A drone's stabilised camera hangs on four rubber dampers under the nose. This part carries the dampers and closes the opening in the body; 50,000 a year.

Datum: centreline; y rearward from the nose's front face; height from the chin's underside.
- Opening: 35.1 mm wide, back to y 40.1. In the nose's front wall it goes on upward as a trapezoid, 5.5 mm high and 26 mm wide at the top, to be closed neatly. That wall's outer face slopes back near the chin, from y 0.1 at height 2 to y 0.6 at the underside.
- Dampers: 4 mm necks with grooves 1.5 mm long, at x ±14.1, y 15.5 and 34.2, standing on the upper side.
- The camera's column, 19.5 mm wide, passes down through the part at y 31.4 to 38.3 and swings 1 mm each way. Camera leads rise near the centreline at y 24 to 27.
- Body tabs: undersides at height 4.8, with screw holes at x ±14.3, y 27.4, reached from above.
- Load: 16 N in a drop.
- The camera unit goes in from below, complete with this part.

This is a plate with a job at every edge. I mould it in polycarbonate, which is tough enough for the camera's jerk in a drop. It is 1.5 mm thick to fit the dampers' grooves, and lies flush in the chin with 0.15 mm of play at each side.

A slot 22.4 mm wide runs in from the rear edge to y 22. It leaves the column 1.4 mm a side to swing in, and room for the leads. Because it is open at the rear, the column slides in from behind, and the whole camera unit can be built on the mount before it meets the body.

Two posts rise to the body's tabs at 4.8 mm, with pilots 3.7 mm deep for 1.7 mm tapping screws from above, so no screw shows underneath.

At the front a lip 1.2 mm thick stands up 5.4 mm and fills the trapezoid in the nose wall. Its front face follows the nose: over its lowest 2 mm it slopes back, to y 0.6 at the underside and 0.8 at the ends, where the nose begins to round. A face that ran straight down to y 0 would leave the foot 0.6 mm proud of the nose, and 0.8 mm at the ends. The half of the mould that shapes the underside shapes this face too, so the slope draws. The four damper holes are plain 4 mm rounds, which the soft collars are pulled through.

CAD program (FreeCAD, mm):

```python
"""Gimbal mount. x = 0 is the centreline, y = -101 the nose's front face with +y rearward, and z = 44 the chin's underside."""

import math
import FreeCAD as App
import Part
from FreeCAD import Vector

SIDES = (1, -1)
WALL = 1.5
DRAFT = 1.0
CHIN_Z = 44
NOSE_Y = -101
BULKHEAD_Y = -59.7
SPLIT_FRONT = 53.5  # height of the seam between the body's shells
HOOD_PLAN = [(25.2, NOSE_Y, 9), (30, -38, 2.5)]  # the body's nose, right-hand corners
SMALL_BOSS_D = 4
MOUNT_X, LIP = 17.4, (13, 49.4)
DAMPERS = [(14.1, -85.5), (14.1, -66.8)]
DAMPER_NECK = 4
MOUNT_SCREW = (14.3, -73.6)
MOUNT_TAB_Z = CHIN_Z + 4.8
MOUNT_SLOT = 11.2


def slope(degrees):
    return math.tan(math.radians(degrees))


def both(half):
    """A symmetric plan from its right-hand corners."""
    return [*half, *((-c[0], *c[1:]) for c in reversed(half))]


def paired(spots):
    return [(side * x, y) for x, y in spots for side in SIDES]


def rect(x0, x1, y0, y1, r=0):
    return [(x0, y0, r), (x1, y0, r), (x1, y1, r), (x0, y1, r)]


def outline(corners, z=0.0, inset=0.0):
    """A closed line at height z through anticlockwise corners (x, y, radius), moved in by one inset, or by one for each side."""
    count = len(corners)
    insets = inset if isinstance(inset, list) else [inset] * count
    points = [Vector(c[0], c[1], z) for c in corners]
    ways = [(points[(k + 1) % count] - points[k]).normalize() for k in range(count)]
    turns = []
    for k, corner in enumerate(corners):
        a, b = ways[k - 1], ways[k]
        sine = a.cross(b).z
        tip = points[k] + (b * insets[k - 1] - a * insets[k]) * (1 / sine)
        if len(corner) < 3 or not corner[2]:
            turns.append((tip,))
            continue
        r = max(corner[2] - math.copysign(1, sine) * min(insets[k - 1], insets[k]), 0.3)
        half = math.acos(a.dot(b)) / 2
        middle = tip + (b - a).normalize() * (r * (1 / math.cos(half) - 1))
        reach = r * math.tan(half)
        turns.append((tip - a * reach, middle, tip + b * reach))
    edges = []
    for here, there in zip(turns, turns[1:] + turns[:1]):
        if len(here) == 3:
            edges.append(Part.Arc(*here).toShape())
        edges.append(Part.LineSegment(here[-1], there[0]).toShape())
    return Part.Wire(edges)


def prism(plan, z0, z1, bevel=None, weights=None):
    """A plan drawn from z0 to z1 with draft. bevel: height and inset at z1, weighted for each side."""
    way = math.copysign(1, z1 - z0)

    def lean(z):
        return (z - z0) * way * slope(DRAFT)

    levels = [(z0, lean(z0)), (z1, lean(z1))]
    if bevel:
        knee = z1 - way * bevel[0]
        levels[1:] = [(knee, lean(knee)), (z1, [lean(z1) + bevel[1] * w for w in weights])]
    return Part.makeLoft([outline(plan, z, inset) for z, inset in levels], True, True)


def peg(x, y, z0, z1, d, draft=DRAFT):
    """A boss or cored hole of diameter d at z0, which narrows toward z1."""
    length = abs(z1 - z0)
    return Part.makeCone(d / 2, d / 2 - length * slope(draft), length, Vector(x, y, z0), Vector(0, 0, z1 - z0))


def pilot(x, y, z0, z1, screw):
    """The cored hole for a tapping screw, with a lead-in at z0."""
    way = math.copysign(1, z1 - z0)
    core = Part.makeCylinder(0.4 * screw, abs(z1 - z0), Vector(x, y, z0), Vector(0, 0, way))
    return core.fuse(peg(x, y, z0, z0 + 0.4 * way, screw + 0.2, 45))


def lip_outline():
    """The gimbal mount's lip in the chin, seen from the front."""
    return outline([(-MOUNT_X, CHIN_Z - 2), (MOUNT_X, CHIN_Z - 2), (MOUNT_X - 0.1, CHIN_Z + 1), (LIP[0], LIP[1], 2), (-LIP[0], LIP[1], 2), (0.1 - MOUNT_X, CHIN_Z + 1)])


rear = BULKHEAD_Y - 1.4
plan = both([(MOUNT_X - 0.6, NOSE_Y + 0.6), (MOUNT_X - 0.6, NOSE_Y + 2), (MOUNT_X, NOSE_Y + 2.6), (MOUNT_X, rear)])
mount = Part.Face(outline(plan, CHIN_Z)).extrude(Vector(0, 0, WALL))
slot = Part.Face(outline(rect(-MOUNT_SLOT, MOUNT_SLOT, -79, rear + 5, 3), CHIN_Z - 1)).extrude(Vector(0, 0, WALL + 2))
necks = [Part.makeCylinder(DAMPER_NECK / 2, WALL + 2, Vector(x, y, CHIN_Z - 1)) for x, y in paired(DAMPERS)]
mount = mount.cut([slot] + necks)

mount = mount.multiFuse([peg(x, y, CHIN_Z + WALL, MOUNT_TAB_Z, SMALL_BOSS_D + 0.1) for x, y in paired([MOUNT_SCREW])])  # screwed from above, through the body's tabs
mount = mount.cut([pilot(x, y, MOUNT_TAB_Z, CHIN_Z + 1.1, 1.7) for x, y in paired([MOUNT_SCREW])])

front = App.Placement(Vector(0, NOSE_Y + 3, 0), App.Rotation(Vector(1, 0, 0), 90))  # x to the right, y up, z toward the nose
lip = Part.Face(lip_outline()).transformed(front.toMatrix()).extrude(Vector(0, -5, 0))
lip = lip.common(prism(rect(-20, 20, NOSE_Y - 1, NOSE_Y + 1.4), CHIN_Z, CHIN_Z + 7))
mount = mount.fuse(lip).removeSplitter()
mount = mount.common(prism(both(HOOD_PLAN), SPLIT_FRONT, CHIN_Z, bevel=(2, 2), weights=[1, 1, 1, 0.2]))  # trims the lip's front flush with the nose

result = mount
Part.show(result)
```
